Oil for a rock breaker's hammer passes a shut-off cock on each side of the jib. A short rigid pipe leads from each end of a cock to a flexible hose. Dimensions in mm.

- The cock takes a 30 tube, 20 deep; its cutting-ring nut covers the next 32.
- At the other end a hose union for a 30 tube, with its nut, covers the last 20 of the pipe, which must be straight.
- The hose must leave at 60 degrees below the cock's axis, so that it hangs toward the next joint without a kink.
- Flow 100 L/min at 160 bar, with pulses from the hammer.
- Four in a machine, 240 a year.

A cutting ring needs a round, straight tube end, so the straights come first and the bend after them. On the cock's side I leave 70 mm: 52 mm lie in the cock and under its nut, and 18 mm are spare before the bend. On the hose's side 50 mm is enough.

Between them lies one bend of 60 degrees at a radius of 60 mm, twice the tube's diameter. All four pipes are alike; turning one about its axis suits it to either end.

The tube is 30 x 4 mm in S235. Its 22 mm bore passes 100 L/min at 4.4 m/s, and 160 bar gives 16 x 22 / (2 x 4) = 44 MPa in the wall, which leaves much in hand for pulses. It is sawn to about 183 mm and bent cold, with no welded elbow to leak.

The model, in FreeCAD:

```python
"""Jib line."""

import math

import FreeCAD as App
import Part
from FreeCAD import Vector

HAMMER_LINE = (30, 4, 60)
LINE_STUB = 50
JIB_LINE_RUN = 70
JIB_LINE_BEND = 60
line = HAMMER_LINE
first = JIB_LINE_RUN
angle = JIB_LINE_BEND
second = LINE_STUB

d, wall, radius = line


def rod(r):
    """Solid round bar of radius r along the line."""
    a = math.radians(angle)
    start = Vector(first, 0, 0)
    end = Vector(first + radius * math.sin(a), radius * (1 - math.cos(a)), 0)
    run = Part.makeCylinder(r, first, Vector(0, 0, 0), Vector(1, 0, 0))
    disc = Part.Face(Part.Wire(Part.makeCircle(r, start, Vector(1, 0, 0))))
    bend = disc.revolve(Vector(first, radius, 0), Vector(0, 0, 1), angle)
    stub = Part.makeCylinder(r, second, end, Vector(math.cos(a), math.sin(a), 0))
    return run.multiFuse([bend, stub]).removeSplitter()


result = rod(d / 2).cut(rod(d / 2 - wall))
Part.show(result)
```
